- Two thin wing skins, 0.7 mm each, meet edge to edge along the leading edge of a drone's right wing. This part joins them from inside over the outer stretch.
- Position, with x outboard from the centreline, and y aft and z up from the tilt axis of the front rotors: the seam runs from x 693, y 151, z 11 to x 864, y 236, z 16.
- The wing there is 207 mm deep and 26 thick at the inner end, 162 deep and 19 thick at the outer end.
- Another strip ends at x 693; a rib stands at x 858 and sits behind the strip. The winglet's spigot reaches into the skins from outboard, as far as x 866.
- Foam fills the wing behind it later.
- Air pressure reaches 680 Pa, and grass and twigs knock the edge.
- Sixty a year.

Edge to edge, the skins offer glue a face only 0.7 mm wide. A channel that follows both inner surfaces gives each skin a proper lap instead. It reaches back over 5.5% of the wing's depth: 11 mm at the inner end and 9 at the outer.

Its outside lies 0.85 mm under the wing's surface, for the skin and 0.15 mm of glue. The flanges are 1 mm thick. Inside, the channel closes 3.1 mm behind the leading edge, which leaves about 2 mm of solid nylon where knocks land.

The section tapers and twists along its length, so no stock profile fits. Sintered PA12 needs no tool for that shape and is tough enough for the knocks. Each end stops 0.15 mm short of its station.

The model, in build123d:

```python
"""Right outer nose strip. Here x points to the aircraft's left, so the part lies at negative x."""

import functools
import math
from build123d import *

UP, DOWN = 1, -1
LEFT, RIGHT = 1, -1  # the aircraft's own hands, along x
SKIN = 1.0
BOND = 0.15  # glue line
SEAM = 0.05  # half the glue line between an upper and a lower skin
EDGE = SKIN + 0.25  # half the thickness of a trailing edge
WING_SKIN = 0.7  # on a foam core, which keeps it from buckling in the sun
WING_EDGE, WING_CORE = WING_SKIN + 0.25, WING_SKIN + BOND
ROOT_X, TIP_X = 324, 876  # joints to the body and to the winglet
ROOT_LEAD, ROOT_TRAIL = -33, 271
LEAD_SWEEP, TRAIL_SWEEP, DIHEDRAL = 26.5, 13.3, 2.6
ROOT_THICK, TIP_THICK = 40, 18
SHARE = {UP: 0.56, DOWN: 0.44}  # of the thickness, above and below the chord
WASHOUT, TWIST_AXIS = 5, 0.6  # trims the tailless wing: the tip's nose is turned down about this share of the chord
NOSE_STRIP, NOSE_STRIP_X = 0.055, (522, 693, 864)  # backs the leading edge's seam: share of the chord, ends of its two lengths


def tan(degrees):
    return math.tan(math.radians(degrees))


def steps(first, last, count):
    return [first + (last - first) * k / count for k in range(count + 1)]


def outline(*runs):
    """A closed wire: a spline through each run of points, and straight lines from run to run."""
    edges = []
    for run, after in zip(runs, runs[1:] + runs[:1]):
        run = [Vector(p) for p in run]
        if len(run) > 2:
            edges.append(Edge.make_spline(run, parameters=list(range(len(run)))))
        elif len(run) == 2:
            edges.append(Edge.make_line(*run))
        if (run[-1] - Vector(after[0])).length > 1e-6:
            edges.append(Edge.make_line(run[-1], after[0]))
    return Wire(edges)


def lead(x):
    return ROOT_LEAD + (x - ROOT_X) * tan(LEAD_SWEEP)


def trail(x):
    return ROOT_TRAIL + (x - ROOT_X) * tan(TRAIL_SWEEP)


def thick(x):
    return ROOT_THICK + (TIP_THICK - ROOT_THICK) * (x - ROOT_X) / (TIP_X - ROOT_X)


def rise(x):
    return (x - ROOT_X) * tan(DIHEDRAL)


def chord_z(x, y):
    """Height of the wing's chord, with dihedral and washout."""
    fall = (trail(TIP_X) - lead(TIP_X)) * tan(WASHOUT) * (x - ROOT_X) / (TIP_X - ROOT_X)
    return rise(x) + fall * ((y - lead(x)) / (trail(x) - lead(x)) - TWIST_AXIS)


def camber(u, height, edge=EDGE):
    """Height of a wing's surface over its chord, at u of the chord; it runs out flat at the trailing edge."""
    u = min(max(u, 0), 1)
    naca = 2.969 * math.sqrt(u) - 1.26 * u - 3.516 * u**2 + 2.843 * u**3 - 1.036 * u**4
    return height * naca * (1 - math.exp((u - 1) / 0.06)) + edge * u


def foil(front, back, height, inset=0, edge=WING_EDGE, end=1):
    """Points (y, z) of one surface from the nose to "end" of the chord, moved in by inset."""
    points = []
    for t in steps(0, 1, 24):
        u = end * (1 - math.cos(t * math.pi * 0.8)) / (1 - math.cos(math.pi * 0.8))
        slope = math.atan2(camber(u + 1e-6, height, edge) - camber(u, height, edge), (back - front) * 1e-6) if t else math.pi / 2
        inward = inset * math.hypot(1, tan(LEAD_SWEEP) * math.sin(slope))
        points.append((front + u * (back - front) + inward * math.sin(slope), camber(u, height, edge) - inward * math.cos(slope)))
    return points


def wing_arc(x, side, inset=0, end=1):
    """Points along the wing's chord at x, from the nose to the trailing edge."""
    return [(x, y, chord_z(x, y) + side * max(z, SEAM)) for y, z in foil(lead(x), trail(x), SHARE[side] * thick(x), inset, end=end)]


def seam_strip(sections, ruled):
    """A channel bonded inside two skins, across their seam. A section: for each side, its outer and inner points from the seam."""
    return Solid.make_loft([outline(lower[::-1], upper, upper_in[::-1], lower_in) for (lower, lower_in), (upper, upper_in) in sections], ruled=ruled)


def strip_ends(stations, k):
    return stations[k] + BOND, stations[k + 1] - BOND


@functools.cache
def nose_strip(k):
    def runs(x, side):
        inner, crotch = wing_arc(x, side, WING_CORE + SKIN, NOSE_STRIP), lead(x) + 3.1
        return wing_arc(x, side, WING_CORE, NOSE_STRIP)[::2], [(x, crotch, chord_z(x, crotch)), *inner[14::5]]

    return seam_strip([[runs(x, side) for side in (DOWN, UP)] for x in strip_ends(NOSE_STRIP_X, k)], ruled=True)


part = nose_strip(1)
hand = RIGHT

result = part if hand == LEFT else mirror(part, about=Plane.YZ)
```
